Under each rear arm of the drone hangs a hollow stalk with a spinning spray head at its foot. It is split lengthwise; design the half so that two of the same piece make a stalk. That is 16,000 halves a year.

Measure down from the M6 bolt across the stalk's top. The bolt squeezes the stalk between two flat jaws, 34 mm apart and 38 mm across. The angle is set once, and after a knock the stalk should slip there rather than break. The head is a collar, 44 mm outside and 39.5 mm inside, whose rim lies at 158 mm. Its 2.9 mm tapping screws enter at 168 mm, from the two sides that face the jaws. The motor's top is at 181 mm, and its M12 plug and lead run inside the stalk; the lead comes in from the side about 40 mm down. Head and motor weigh roughly 0.3 kg. Everything drips with pesticide.

Split along its length, the stalk becomes two open shells that leave a mould without slides, and the lead can be laid in before they close. Glass-filled nylon is stiff, takes the small screws and doesn't corrode.

No screws are needed along the seam. At the top the bolt presses the halves together; at the foot both slip into the collar as a 38.6 mm spigot, 18 mm long. The knuckle is a round drum with flat faces 34 mm apart, so it grips at any angle and can turn when struck. A 13 mm boss round the bolt carries the squeeze, which would otherwise crush the shell.

The wall is 2.5 mm. The shank narrows to 27.5 mm outside, still leaving 22.5 mm inside for plug and lead. Each half has half of a 12 mm cross hole at 40 mm for the lead, and a small boss at 168 mm for its collar screw.

The part in OpenSCAD (millimetres):

```openscad
// Stalk half.

$fn = 96;

WALL = 2.5;
DRAFT = 1;
KNUCKLE_W = 17;
STALK_LEAD_Z = -40;
STALK_LEAD_D = 12;
COLLAR_R = 22;
COLLAR_TOP = -158;
COLLAR_SCREW_Z = -168;
STALK_END = COLLAR_TOP - 18;
STALK_SPIGOT = COLLAR_R - 2.7;
ARC_STEPS = 12;
eps = 0.01;

function unit(v) = v / norm(v);

// The points of an arc of radius r that rounds corner p between a and b.
function arc(a, p, b, r) =
    let (
        u = unit(a - p),
        v = unit(b - p),
        half = acos(u * v) / 2,
        centre = p + unit(u + v) * r / sin(half),
        from = p + u * r / tan(half) - centre,
        start = atan2(from.y, from.x),
        turn = (u.y * v.x - u.x * v.y > 0 ? 1 : -1) * (180 - 2 * half)
    )
    [for (i = [0:ARC_STEPS])
        let (t = start + turn * i / ARC_STEPS)
        centre + r * [cos(t), sin(t)]];

// A face through corners [u, v] or [u, v, radius].
module sketch(corners) {
    n = len(corners);
    points = [for (c = corners) [c[0], c[1]]];
    polygon([for (k = [0:n - 1])
        each len(corners[k]) > 2
            ? arc(points[(k + n - 1) % n], points[k], points[(k + 1) % n], corners[k][2])
            : [points[k]]]);
}

// A profile [r, z] revolved about z.
module turned(profile) {
    rotate_extrude() sketch(profile);
}

// Round boss or hole, d across at its start, narrowing by its draft.
module pin(d, start, end, draft = 0) {
    h = abs(end - start);
    translate([0, 0, start])
        rotate([end > start ? 0 : 180, 0, 0])
            cylinder(h = h, d1 = d, d2 = d - 2 * h * tan(draft));
}

// u = x, v = z, normal -y
module front(v = 0) {
    translate([0, 0, v]) rotate([90, 0, 0]) children();
}

// u = y, v = z, normal +x
module side(v = 0) {
    translate([0, 0, v]) rotate([90, 0, 90]) children();
}

module stalk_body(inset) {
    end = STALK_END - inset;
    spigot = STALK_SPIGOT - inset;
    shank = [
        [16 - inset, -8],
        [16 - inset, -70, 40],
        [13.5 - inset, -108, 60],
        [17 - inset, -138, 40]
    ];
    foot = inset > 0
        ? [[spigot, COLLAR_TOP + 6], [spigot, end]]
        : [[COLLAR_R - 1, COLLAR_TOP + 0.2], [spigot, COLLAR_TOP], [spigot, end + 0.5]];

    turned(concat([[0, -8]], shank, foot, [[0, end]]));
    front() turned([
        [0, -1],
        [23 - inset, -1],
        [22.5 - inset, KNUCKLE_W - inset, 3.2 - inset],
        [0, KNUCKLE_W - inset]
    ]);
}

difference() {
    union() {
        difference() {
            stalk_body(0);
            stalk_body(WALL);
        }
        front() pin(13, KNUCKLE_W - 1, -eps, DRAFT);
        front(COLLAR_SCREW_Z) pin(7, 18, 11, DRAFT);
    }
    translate([-30, 0, -220]) cube([60, 30, 250]);
    front() pin(6.9, -eps, KNUCKLE_W + eps, 0.6);
    front(COLLAR_SCREW_Z) pin(2.4, 10, 20);
    side(STALK_LEAD_Z) pin(STALK_LEAD_D, -20, 20);
}
```
